- Right side of the hood of a bench plate reader. It is welded to the hood's front and top sheet and must look like one piece with it.
- Datum: front end of the crease in the side; y runs back, z up. The crease rises 4° to the back.
- Below the crease the side is vertical, down to z = -81. Above, it leans in 13°.
- Hood outline: front edge raked back 17.5° above the crease, 30 mm shoulder radius, top at z = 180, back at y = 398.8.
- Base wall 0.8 mm inside, up to z = -23.5: M4 screws at y = 70 and 300, z = -60.
- Rear panel: one M4 screw at z = 105, 36 mm inboard of the vertical face.
- Along the crease, for a removable side cover: M4 thumbscrews at 22, 148 and 322, 20 below it; a switch body 8 x 20 at 235, 14 below, long side along the crease, with M3 screws 30 apart.
- A filter slide leaves through a 40 x 15 funnel, centred at 132.5 and 32 above the crease. A 52 x 24 foam pad on the side cover, on the same centre, reaches through this side and shuts the funnel against light.
- 400 a year.

The outline is large and the shape is two flats, so it is laser-cut from 1.2 mm DC01 and folded. One 13° bend makes the crease. A second bend at the back turns a 23 mm flange inwards to meet the rear panel; since the face leans and slopes, its angle is 90.9° rather than square. The flange stops short of the crease and the top, which keeps the two bends apart.

The front and top edges follow the hood's outer outline, so the side covers the edge of the hood's sheet and the weld lies on an outside corner that can be ground flush.

The sheet is too thin to tap. The thumbscrews and the rear screw therefore get 5.4 mm holes for M4 clinch nuts, while the base screws pass through 4.5 mm holes. The slide's opening is 58 x 30 mm, 3 mm clear of the cover's foam pad and about 7 to 9 mm clear of the funnel all round. The switch passes through a 21 x 9 mm window. Powder coat follows the welding.

The part in build123d (millimetres):

```python
"""Right hood side. The brief's datum, the front end of the crease, lies at (242.5, 0, 185); x runs outwards."""

import math
from build123d import *

T, R = 1.2, 1.5  # covers: thickness, inner bend radius
BEND = T + R
CLEAR = {3: 3.4, 4: 4.5, 5: 5.5}
CLINCH_HOLE = 5.4
HALF = 242.5
BACK = 400
SKIRT = 104
KINK = 185
TOP = 365
LEAN, RAKE, SLOPE, SHOULDER = 13, 17.5, 4, 30  # hood sides, hood front, side crease, radius of the hood's shoulder
REAR = BACK - T
HATCH_H = 14
HATCH_WALL = 2.5
COVER_DEEP = 6
KNOBS_ALONG, KNOBS_UNDER, SLOT = (22, 148, 322), 20, (132.5, 32)  # from the side crease
DECK = 163
SWITCH_H = 17  # of a door switch whose door is shut
HOUSE = (-140, 62, 268, 394, TOP + HATCH_H - HATCH_WALL - SWITCH_H)
RISER = 8
X, Y, Z = Vector(1, 0, 0), Vector(0, 1, 0), Vector(0, 0, 1)
sin, cos, tan = (lambda a, f=f: f(math.radians(a)) for f in (math.sin, math.cos, math.tan))


def at(x, y, z, way=Z):
    return Plane((x, y, z), z_dir=way).location


def behind(y, points, way=Y):
    return [at(x, y, z, way) for x, z in points]


def sunk(places, by):
    return [p * Pos(0, 0, -by) for p in places]


TOP_FACE = Plane((0, 0, KINK), X, (0, -sin(SLOPE), cos(SLOPE)))
SKIRT_FACE = Plane((HALF, 0, KINK), TOP_FACE.y_dir, X)
SIDE_FACE, LEFT_FACE = (Plane((s * HALF, 0, KINK), s * TOP_FACE.y_dir, s * cos(LEAN) * X + sin(LEAN) * TOP_FACE.z_dir) for s in (1, -1))
SWITCHES = [Pos(-136, -70, DECK), Pos(210, -70, DECK), Pos(12, HOUSE[2] + 11, HOUSE[4]) * Rot(0, 0, 90),
            SKIRT_FACE.location * Pos(235, -14, COVER_DEEP - T - SWITCH_H) * Rot(0, 0, 90)]  # the last is the side cover's; the others sit elsewhere in the reader
SWITCH_SCREWS = [s * Pos(0, y, 3) for s in SWITCHES for y in (-15, 15)]
COVER_SWITCH_SCREWS = sunk(SWITCH_SCREWS[6:], -RISER - T)
HOOD_SCREWS = [at(s * HALF, y, 125, s * X) for s in (1, -1) for y in (70, 300)]
KNOBS = [SKIRT_FACE.location * Pos(u, -KNOBS_UNDER, COVER_DEEP) for u in KNOBS_ALONG]
SIDE_BOLTS = [(206.5, 290), (-206.5, 290)]


def drill(places, d, depth=10):
    with Locations(*places):
        Hole(d / 2, depth)


def cuboid(x0, x1, y0, y1, z0, z1):
    return Solid.make_box(x1 - x0, y1 - y0, z1 - z0, Plane((x0, y0, z0)))


def panel(plane, points, t=T):
    """A flat of sheet; the metal lies under its plane."""
    return Solid.extrude(Face(Wire.make_polygon([plane.from_local_coords(p) for p in points])), -t * plane.z_dir)


def oblong(x0, x1, y0, y1):
    return [(x0, y0), (x1, y0), (x1, y1), (x0, y1)]


def fold(plane, a, b, angle=90, t=T, r=R):
    """Adds a bend to the edge a-b of a flat that lies to its left (a positive angle folds under) and gives the next flat's plane, with x from b to a."""
    p, q, up = plane.from_local_coords(a), plane.from_local_coords(b), plane.z_dir
    hinge = Axis(p - up * (t + r), p - q) if angle > 0 else Axis(p + up * r, q - p)
    if (q - p).cross(up).dot(hinge.direction.cross(p - hinge.position)) < 0:
        hinge = Axis(hinge.position, -hinge.direction)
    add(Solid.revolve(Face(Wire.make_polygon([p, q, q - up * t, p - up * t])), abs(angle), hinge))
    turn = lambda v: Vector(Vertex(v).rotate(hinge, abs(angle)))
    return Plane(turn(q), p - q, turn(q + up) - turn(q))


def flange(plane, a, b, leg, angle=90, t=T, r=R, ears=(0, 0)):
    """Adds a bend and its leg, which runs on past b and a by the ears to close a corner; gives the leg's plane and far edge."""
    plane, length = fold(plane, a, b, angle, t, r), math.dist(a, b)
    add(panel(plane, oblong(-ears[0], length + ears[1], 0, leg), t))
    return plane, (length, leg), (0, leg)


def hood_profile():
    """The hood seen from the side."""
    with BuildSketch(Plane.YZ) as profile:
        Polygon((0, SKIRT), (REAR, SKIRT), (REAR, TOP), ((TOP - KINK) * tan(RAKE), TOP), (0, KINK), align=None)
        fillet(profile.vertices().group_by(Axis.Y)[-1].sort_by(Axis.X)[0], SHOULDER)
    return profile.sketch


def make_right_side():
    crease, corner = BEND * tan(LEAN / 2), math.degrees(math.acos(SIDE_FACE.z_dir.Y))
    back = lambda v: ((REAR - BEND * tan(corner / 2) + v * cos(LEAN) * sin(SLOPE)) / cos(SLOPE), v)
    end = back(crease)[0]
    with BuildPart() as side:
        add(panel(SKIRT_FACE, [(-15, -120), back(-120), (end, -crease), (-15, -crease)]))
        fold(SKIRT_FACE, (end, -crease), (-15, -crease), LEAN)
        add(panel(SIDE_FACE, [(-15, crease), back(crease), back(190), (-15, 190)]))
        add(extrude(hood_profile(), HALF, mode=Mode.PRIVATE), mode=Mode.INTERSECT)
        flange(SIDE_FACE, back(8), back(132), 23, corner)
        drill(HOOD_SCREWS[:2], CLEAR[4], 2)
        drill(behind(REAR, SIDE_BOLTS[:1]), CLINCH_HOLE, 2)
    return side.part


with BuildPart() as side:
    add(make_right_side())
    drill(KNOBS, CLINCH_HOLE)
    with BuildSketch(SIDE_FACE), Locations(SLOT):  # for the filter slide and the cover's foam pad
        RectangleRounded(58, 30, 5)
    extrude(amount=-T, mode=Mode.SUBTRACT)
    add(SWITCHES[3] * cuboid(-4.5, 4.5, -10.5, 10.5, 0, SWITCH_H), mode=Mode.SUBTRACT)  # for the cover's switch
    drill(COVER_SWITCH_SCREWS, CLEAR[3], 2)

result = side.part
```
